Six eyes look out of a toy spider's black head and should glow when light falls on them. I want them as one piece. A child pushes it into the head from below.

Take the middle of the wheel axle as datum, x to the tail, z up, in mm. The head's openings are 6.15 wide at (-18.9, ±3.7), 3.95 at (-15, ±8.6) and 4.55 at (-2.5, ±7.3). The skin there lies about 18, 18.5 and 20 up and slopes; each eye sits square to it, sunk by 1, 0.8 and 0.5. The openings run straight down and widen slightly.

Two bosses in the head end at z 15.1, at (-11.6, ±6.1), with holes for 1.4 pegs, 3.1 deep. Props below end at z 13.9, at (-14.6, ±5.5) and (-2.5, ±8.6). The gearbox, 8.4 wide, stands in the middle behind x -11.

A fingertip may push an eye with 10 N. 60,000 a year.

One piece means one shot and one push, so the lenses stand on a common web. It is moulded in translucent red ABS, which lets the light in.

The web is a U, 1.1 mm thick, open toward the tail to clear the gearbox. Its underside lies at z 14, 0.1 mm above the props. A push from above closes that gap and goes into the props. The front eyes lean so far forward that of 10 N square to one only about 5 N goes down there. Nearly 9 N goes sideways, mostly toward the tail, into the opening's edge and the pegs. Even if one peg took it all, 9 N on 1.54 mm² is 6 MPa in shear, and ABS bears over 20.

Each lens is a column that follows its opening straight down, 0.15 mm slimmer and with the same draft. All six therefore slide in together and leave the mould in one direction. The domes stand square to the sloping skin. Each is only as full as that straight pull allows, because a rounder one would be undercut on its low side.

Two pegs, 1.4 mm thick and 2.8 mm long, hold the piece in the head until the props stand under it.

The part in CadQuery (millimetres):

```python
"""Eyes."""

import math
import cadquery as cq

PLATE = 1.1
DRAFT = 0.7
PEG_D = 1.4
PEG_L = 2.8
LEAD_IN = 0.3
RIM_Z = -1.5
HEAD_ROWS = {  # height: half outline, from the face round to the waist; each temple has a hollow between its eyes
    RIM_Z: [(-21.8, 0), (-21, 6), (-19, 11.5), (-16.3, 16), (-11.3, 19.5), (-4, 19.7), (3, 19.7), (11, 19.5), (15.2, 15.8), (16.8, 8), (17, 0)],
    4.8: [(-21.6, 0), (-20.8, 6), (-18.4, 11.2), (-15.5, 15.5), (-11, 19.2), (-4, 19.4), (3, 19.4), (10.9, 19.3), (14.9, 15.5), (16.1, 8), (16.2, 0)],
    8: [(-21.5, 0), (-20.7, 5.9), (-17.7, 10.7), (-13.5, 13.2), (-9.5, 16.5), (-4, 17.6), (3, 18), (9.5, 17.8), (13.8, 14.2), (15.2, 7.5), (15.3, 0)],
    10.5: [(-21.4, 0), (-20.6, 5.8), (-17.3, 10.5), (-12.8, 11.9), (-8.5, 12.5), (-3.5, 14.2), (3, 16.8), (8.8, 16.3), (12.8, 12.8), (14.5, 7), (14.7, 0)],
    14.5: [(-21.2, 0), (-20.3, 5.7), (-17, 10.2), (-12.4, 11.9), (-8, 12.1), (-3, 12.3), (2.4, 13.2), (7.2, 12.6), (10.9, 9.7), (13, 5.3), (13.4, 0)],
    17.5: [(-19.8, 0), (-18.9, 5.2), (-16, 9.3), (-11.8, 9.6), (-7.5, 8.4), (-2.5, 10.4), (1.8, 10.4), (5.2, 9.6), (7.8, 7.6), (9.6, 4), (10, 0)],
    20.2: [(-17.7, 0), (-17, 4), (-14.4, 7), (-11, 7.1), (-7.2, 6.3), (-3.2, 7.3), (0, 7.3), (2.4, 6.6), (4, 5), (4.8, 2.6), (5, 0)],
    21.4: [(-13, 0), (-12.5, 2), (-11.2, 3.3), (-9.4, 3.8), (-7.2, 3.9), (-4.8, 3.9), (-2.8, 3.8), (-1.2, 3.4), (-0.2, 2.6), (0.4, 1.4), (0.6, 0)],
    21.6: [(-9, 0), (-8.8, 0.7), (-8.3, 1.1), (-7.6, 1.3), (-6.7, 1.4), (-5.7, 1.4), (-4.8, 1.3), (-4.1, 1.2), (-3.6, 0.9), (-3.2, 0.5), (-3, 0)],
}
EYES = [(-18.9, 3.7, 6, 1), (-15, 8.6, 3.8, 0.8), (-2.5, 7.3, 4.4, 0.5)]  # x, y, diameter, depth of the rim under the skin
EYE_WEB_Z = 14
EYE_PEG = (-11.6, 6.1)
EYE_WEB = [(-18.4, 0), (-17.9, 4.6), (-14.6, 8.6), (-1, 8.6), (-1, 4.6), (-12.8, 4.6), (-12.8, 0)]
SLOPE = math.tan(math.radians(DRAFT))


def whole(half):
    """An outline from its half, which starts on the centre line."""
    return [*half, *((x, -y) for x, y in reversed(half) if y)]


def loop(points):
    return cq.Wire.assembleEdges([cq.Edge.makeSpline(points, periodic=True, parameters=list(range(len(points) + 1)))])


def blend(values, t):
    """The value at t (0 to 1) on a smooth curve through evenly spaced values that never overshoots them."""
    k = min(int(t * (len(values) - 1)), len(values) - 2)
    u, rises = t * (len(values) - 1) - k, [b - a for a, b in zip(values, values[1:])]
    slopes = [rises[0], *(2 * p * q / (p + q) if p * q > 0 else 0 for p, q in zip(rises, rises[1:])), rises[-1]]
    return values[k] + rises[k] * u * u * (3 - 2 * u) + slopes[k] * u * (1 - u) ** 2 - slopes[k + 1] * u * u * (1 - u)


UP = cq.Vector(0, 0, 1)


def head_ring(t):
    rows = list(HEAD_ROWS.values())
    half = [(blend([row[i][0] for row in rows], t), blend([row[i][1] for row in rows], t)) for i in range(len(rows[0]))]
    return [cq.Vector(x, y, blend(list(HEAD_ROWS), t)) for x, y in whole(half[::-1])]


def head_body():
    """The head's outer form."""
    return cq.Solid.makeLoft([loop(head_ring((k / 24) ** 1.5)) for k in range(25)])


def eye_planes():
    """The plane and diameter of each eye on the right, sunk a little into the skin."""
    head = head_body()
    skin = cq.Workplane(obj=head).faces("not %PLANE").val()
    planes = []
    for x, y, d, sunk in EYES:
        inside = cq.Edge.makeLine(cq.Vector(x, y, 0), cq.Vector(x, y, 30)).intersect(head)
        at = cq.Vector(x, y, max(v.Z for v in inside.Vertices()))
        normal = skin.normalAt(at).normalized()
        planes.append((cq.Plane(at - normal * sunk, normal.cross(UP), normal), d))
    return planes


def eye_column(plane, d, above):
    """An eye's outline carried down along Z with draft, so that all six go in from below."""
    ends = [
        cq.Workplane(cq.Plane(plane.origin + UP * z, plane.xDir, plane.zDir)).circle(d / 2 - z * 2.5 * SLOPE).val()
        for z in (-10, above)
    ]
    return cq.Workplane(obj=cq.Solid.makeLoft(ends, True))


def eye_lens(plane, d):
    """A dome, as full as the mould's pull allows, on its column."""
    r = d / 2 - 0.1
    angle = math.asin(plane.zDir.z)
    rise = r * math.tan(angle / 2)
    ball = (r * r + rise * rise) / 2 / rise
    dome = (
        cq.Workplane("XZ")
        .lineTo(r, 0)
        .threePointArc((ball * math.sin(angle / 2), rise - ball + ball * math.cos(angle / 2)), (0, rise))
        .close()
        .revolve(360, (0, 0), (0, 1))
    )
    above_web = cq.Workplane("XY", origin=(0, 0, EYE_WEB_Z)).box(100, 100, 50, centered=(True, True, False))
    return eye_column(plane, d, 0).union(cq.Workplane(obj=dome.val().moved(plane.location))).intersect(above_web)


eyes = cq.Workplane("XY", origin=(0, 0, EYE_WEB_Z)).polyline(whole(EYE_WEB)).close().extrude(PLATE)

for eye in eye_planes():
    lens = eye_lens(*eye)
    eyes = eyes.union(lens).union(lens.mirror("XZ"))

# press pegs with chamfered tips
pegs = (
    cq.Workplane("XY", origin=(0, 0, EYE_WEB_Z + PLATE))
    .pushPoints([(EYE_PEG[0], side * EYE_PEG[1]) for side in (1, -1)])
    .circle(PEG_D / 2)
    .extrude(PEG_L)
    .faces(">Z")
    .edges()
    .chamfer(LEAD_IN)
)

result = eyes.union(pegs)
```
